This is the earthed outer skin round the bend of a 15 kV cable elbow. It also passes the pull of a lineman's pole into the body. Positions are from the crossing of the bushing axis (X, forward) and cable axis.

- Buried in its back: a steel plate, 46 × 32 × 2 mm, from X −26 to −24, and a 10 × 2.5 mm strap that leaves rearward on both sides.
- Pull 2,224 N and twist 14 N m through the strap.
- A 14 mm hook passes inside the strap, whose inner face is at X −46.2.
- A live core reaches back to X −15.8 and is 36 mm across up to X 49. At least 6 mm of insulation must fit round it.
- The cable leg's skin enters from below as a cone: 50.4 mm across at 38.5 mm below the axis, 47.4 at 28.5. The joint must conduct and seal.
- An insulating cuff starts at X 104; no bare edge may face the bushing's shoulder at X 113.5.
- Outdoors and submerged; 100,000 a year.

The skin has to conduct, flex and bond to steel, so it is carbon-filled EPDM, injected over the primed strap and plate.

The wall is about 3.2 mm round the bend and 9 mm at the back, where the plate lies under 3 mm of cover. A shallow dish in the back's inner face brings it to X −23, which keeps 7.2 mm for insulation behind the live core.

Two ears, 13 mm thick, support the strap's legs. The saddle between them stops at X −30.2, so the hook has 16 mm.

The lower stub has a tapered seat 1 mm smaller in diameter than the cone it receives, so it stretches over it and presses the cemented joint together. At the front the skin steps down to a thin lip that ends at X 110. Its edges are rounded by 1.2 mm, because a sharp earthed edge inside the cuff would concentrate the field.

The part in build123d (millimetres):

```python
"""Head shield. The earthed skin of the bend, moulded over the anchor plate. Its stub stretches over the leg shield's spigot."""

from functools import cache
from math import radians, tan
from build123d import *

WALL = 3.2
RIM_R, LINE = 1, 0.3  # LINE: the height of a mould line
BACK_X, BACK_R = -29, 25.5
GROOVE_X, FRONT_R = 102, 31.5
ROOT_X, GROOVE_R = 104, 30
LIP_X, LIP_R, LIP_ROUND = 110, 27.4, 1.2  # the shield's edge, buried in the cuff
STUB_R, BLEND_R, CREASE_R = 24.5, 9, 1
EAR_X, EAR_T, EAR_IN, EAR_OUT = -37.5, 13, 14, 25
EAR_TIP, EAR_R, SADDLE, SADDLE_R = 4.5, 1.5, 1.2, 4
BACK_WALL, INNER_R, EVEN_WALL_X = 9, 4, 75
DISH, DISH_R, DISH_FLOOR_R, DISH_ROUND = 3, 9, 5, 10  # keeps the insulation's thickness behind the live core
DRAFT = tan(radians(0.6))
SEAM_Y, SEAM_R = -38.5, 26
LAP, LAP_STEP, LAP_GRIP, RAMP = 10, 0.8, 0.5, 6  # the tapered, cemented lap that earths the head shield
CONE_Y, CONE_R = -111, 23
NECK_BLEND = 12
BORE_R = 8  # seals with 10 to 30% of stretch on cable insulation of 17.6 to 20.8
CUFF_X = 125.5
STRESS_CONE_Y, FLARE_L, FLARE_R = -159, 3, 10  # the cone leaves the bore on a radius
PLATE_X, PLATE_T, PLATE_D, PLATE_ROUND = -26, 2, 46, 3
KEY_D, KEY_PITCH = 7, (15, 25)  # holes that the rubber passes through
EYE_T, EYE_W = 2.5, 10
EYE_X, EYE_CROWN, EYE_SPLAY, EYE_R = -47.5, 16.5, 35, 5
FOOT_X, TOE_Y = PLATE_X + PLATE_T + EYE_T / 2, 9
HEEL_Y = EYE_CROWN / 2 + (FOOT_X - EYE_X) * tan(radians(EYE_SPLAY))
PLATE_Y = HEEL_Y - EYE_R * tan(radians(90 + EYE_SPLAY) / 2)


def outline(*corners):
    """A face in XY through corners (x, y), or (x, y, radius) where they are rounded."""
    with BuildSketch() as sketch:
        with BuildLine():
            Polyline([corner[:2] for corner in corners], close=True)
        make_face()
        for x, y, radius in (corner for corner in corners if len(corner) == 3):
            fillet(sketch.vertices().sort_by_distance((x, y, 0))[0], radius)
    return sketch.sketch


def both_sides(*half):
    """An outline that is symmetric about X."""
    return outline(*half, *[(x, -y, *radius) for x, y, *radius in reversed(half)])


def head_r(x):
    return BACK_R + (FRONT_R - BACK_R) * (x - BACK_X) / (GROOVE_X - BACK_X)


def corner_body(inset, back, front, blend):
    """The bushing leg's cone, blended into the stub of the cable leg, from back to front."""
    start = 2 * BACK_X
    with BuildPart() as body:
        revolve(outline((start, 0), (CUFF_X, 0), (CUFF_X, head_r(CUFF_X) - inset), (start, head_r(start) - inset)), Axis.X)
        revolve(outline((0, SEAM_Y), (SEAM_R - inset, SEAM_Y), (STUB_R - inset, 0), (0, 0)), Axis.Y)
        fillet(body.edges().filter_by(GeomType.BSPLINE), blend)
        split(bisect_by=Plane.YZ.offset(back))
        split(bisect_by=Plane.YZ.offset(front), keep=Keep.BOTTOM)
    return body.part


def rounded_pad(face, thickness):
    with BuildPart() as pad:
        extrude(face, thickness / 2, both=True)
        fillet(pad.faces().filter_by(Axis.Z).edges(), RIM_R)
    return pad.part


@cache
def lip():
    """The head shield's round edge, inside the cuff."""
    with BuildPart() as ring:
        revolve(outline((ROOT_X, LIP_R), (LIP_X, LIP_R, LIP_ROUND), (LIP_X, GROOVE_R, LIP_ROUND), (ROOT_X, GROOVE_R)), Axis.X)
    return ring.part


@cache
def head_form():
    """The outside of the head shield: bend, groove, lip, the two ears on their saddle, and the mould line."""
    ear = [(FOOT_X, EAR_OUT), (EAR_X, EAR_OUT, EAR_R), (EAR_X, EAR_OUT - EAR_TIP, EAR_R), (BACK_X - SADDLE, EAR_IN, SADDLE_R)]
    with BuildPart() as form:
        add(corner_body(0, BACK_X, 0, CREASE_R))
        add(corner_body(0, 0, GROOVE_X, BLEND_R))
        fillet(form.faces().sort_by(Axis.X)[0].edges(), 2 * RIM_R)
        fillet(form.faces().sort_by(Axis.X)[-1].edges(), RIM_R)
        with BuildSketch(Plane.YZ.offset(GROOVE_X)):
            Circle(GROOVE_R)
        extrude(amount=ROOT_X - GROOVE_X)
        add(lip())
        add(rounded_pad(both_sides(*ear), EAR_T))
        extrude(both_sides(*[(x, head_r(x) + LINE) for x in (GROOVE_X - 2 * RIM_R, BACK_X + 3 * RIM_R)]), LINE, both=True)
    return form.part


@cache
def head_room():
    """The insulation's room in the head shield."""
    back = BACK_X + BACK_WALL
    with BuildPart() as room:
        add(corner_body(WALL, back, EVEN_WALL_X, INNER_R))
        fillet(room.faces().sort_by(Axis.X)[0].edges(), INNER_R)
        revolve(outline((EVEN_WALL_X, 0), (ROOT_X, 0), (ROOT_X, LIP_R), (EVEN_WALL_X, head_r(EVEN_WALL_X) - WALL)), Axis.X)
        revolve(outline((back - DISH, 0), (0, 0), (0, 2 * DISH_R), (back, 2 * DISH_R), (back, DISH_R, INNER_R),
                        (back - DISH, DISH_FLOOR_R, DISH_ROUND)), Axis.X)
    return room.part


def lap(tight=0):
    """The leg shield's spigot; or, so much smaller, its seat in the head shield."""
    with BuildPart() as cone:
        revolve(outline((0, SEAM_Y), (SEAM_R - LAP_STEP - tight, SEAM_Y),
                        (SEAM_R - WALL + LAP_STEP + DRAFT * LAP - tight, SEAM_Y + LAP), (0, SEAM_Y + LAP)), Axis.Y)
    return cone.part


@cache
def leg_room():
    """The insulation's room in the leg shield, from the stress cone to a ramp onto the head's thick back."""
    r, top = SEAM_R - WALL, SEAM_Y + LAP
    with BuildPart() as room:
        revolve(outline((0, STRESS_CONE_Y - FLARE_L), (BORE_R, STRESS_CONE_Y - FLARE_L), (BORE_R, STRESS_CONE_Y, FLARE_R),
                        (CONE_R - WALL, CONE_Y, NECK_BLEND), (r, SEAM_Y), (r + DRAFT * LAP, top),
                        (r - INNER_R, top + RAMP), (0, top + RAMP)), Axis.Y)
    return room.part


def make_pulling_eye():
    """A stainless strap for the hotstick. Its feet hook behind the anchor plate, and are welded to it."""
    with BuildPart() as eye:
        for side, mode in ((EYE_T / 2, Mode.ADD), (-EYE_T / 2, Mode.SUBTRACT)):
            with BuildSketch():
                add(both_sides((FOOT_X, HEEL_Y, EYE_R), (EYE_X, EYE_CROWN / 2, EYE_R)))
                offset(amount=side)
            extrude(amount=EYE_W / 2, both=True, mode=mode)
        with Locations((FOOT_X, 0)):
            Box(2 * EYE_T, 2 * TOE_Y, EYE_W, mode=Mode.SUBTRACT)
    return eye.part


def make_anchor_plate():
    """It closes the eye, and spreads its pull and twist over the whole back of the housing."""
    with BuildPart() as plate:
        with BuildSketch(Plane.YZ.offset(PLATE_X)) as blank:
            Circle(PLATE_D / 2)
            Rectangle(2 * PLATE_Y, 2 * PLATE_D, mode=Mode.INTERSECT)
            fillet(blank.vertices(), PLATE_ROUND)
            with GridLocations(*KEY_PITCH, 2, 2):
                Circle(KEY_D / 2, mode=Mode.SUBTRACT)
        extrude(amount=PLATE_T)
    return plate.part


with BuildPart() as shield:
    add(head_form())
    for hollow in (head_room(), leg_room(), lap(LAP_GRIP), make_pulling_eye(), make_anchor_plate()):
        add(hollow, mode=Mode.SUBTRACT)

result = shield.part
```
